- One shaft links the two rear wheels of a pool cleaner, supports the inner ends of two brush halves and keeps the wheels from moving outward.
- The wheels turn independently on it.
- Datum: the machine's centre plane.
- Wheel bores: 8.3 mm at their outer faces, which lie at ±200 mm; they run inward to ±133 mm, and widen to 9.5 mm there.
- Frame bushes: they carry the wheels' journals, centred at ±160 mm.
- Brush plugs: 8.3 mm bores next to the centre.
- Caps close the recesses at about ±212 mm.
- It goes in from one side, with wheels and brushes already in place.
- Loads: 47 N at mid-span if the tail rests on a step; 2.9 N m of bending from the tracks' pull, at right angles to it; 50 N outward on either wheel.
- Always wet, chlorinated.
- 30,000 a year.

Because it is pushed through from one side, the shaft can have no shoulder. It is plain 8 mm bar, 408 mm long, with a groove near each end for a standard clip. Stainless 316 resists chlorinated water, and turning only has to cut the length, two chamfers and two grooves.

The wheel bores widen inward, so the bar bears at their outer faces and bends between them. The frame carries the wheels in bushes 320 mm apart, and only the bar crosses the middle, so the step load gives 47 x 320 / 4 = 3.8 N m there. Combined with 2.9 N m at right angles that is 4.8 N m, or 95 MPa, about half this steel's yield. A 6 mm bar would see about 225 MPa, beyond it.

The grooves are 6 mm in diameter and 0.75 mm wide, starting at ±200.8 mm, which leaves the wheels 0.8 mm of end play. They lie outside the bent length and carry only the 50 N thrust. The 0.8 mm chamfers help the bar find each bore.

The part in CadQuery (millimetres):

```python
"""Rear axle."""

import cadquery as cq

ROD_D = 8.0
REAR_ROD = 408.0
CLIP_AT = 200.8
CLIP_GROOVE = 6.0
CLIP_WIDTH = 0.75
ROD_CHAMFER = 0.8


axle = cq.Workplane("XY").cylinder(REAR_ROD, ROD_D / 2).edges("%CIRCLE").chamfer(ROD_CHAMFER)
for hand in (-1, 1):  # grooves for DIN 6799 clips
    groove = (
        cq.Workplane("XY", origin=(0, 0, hand * (CLIP_AT + CLIP_WIDTH / 2)))
        .circle(ROD_D / 2 + 1)
        .circle(CLIP_GROOVE / 2)
        .extrude(CLIP_WIDTH / 2, both=True)
    )
    axle = axle.cut(groove)

result = axle
```
